A hinged end gate on a cargo deck must not fall inward over the load. This part, fixed to the inner side face of a 40 mm square steel post, stops one of the gate's two legs in the upright position. The leg is a 30 mm round tube whose axis stands 21 mm from that face; the leg's inboard side, toward the deck, is where it must be caught, at about 105 mm above the gate's pivot. A person may shove the top of the gate, 278 mm above the pivot, with 1 kN, so each stop takes 1.3 kN. Nothing may stick out more than 40 mm from the post, since stretchers pass between the posts. It lives outdoors, and hands come near it. Yearly need: 600.

All that is needed is a flat face beside the leg. A tab of 6 mm S235 plate, laser cut and welded by one long edge to the post, gives it.

The tab is 30 mm wide. The leg touches it 21 mm from the post, so 9 mm remains beyond the contact line for a gate that hangs slightly off. Its height of 70 mm spreads the load along the leg and gives the weld its length: 1,300 x 21 / (70 x 6² / 6) = 65 MPa at the root, well below yield.

The two free corners are rounded to 6 mm so that straps and sleeves do not catch, and the tab is tumbled to take off the sharp laser edge.

The part in CadQuery (millimetres):

```python
"""Gate stop."""

import cadquery as cq

LUG = 6
STOP_TAB = (30, 70)

wide, high = STOP_TAB
stop = (
    cq.Workplane("XY")
    .box(wide, high, LUG, centered=(False, True, False))
    .edges("|Z and >X")
    .fillet(LUG)
)

result = stop
```
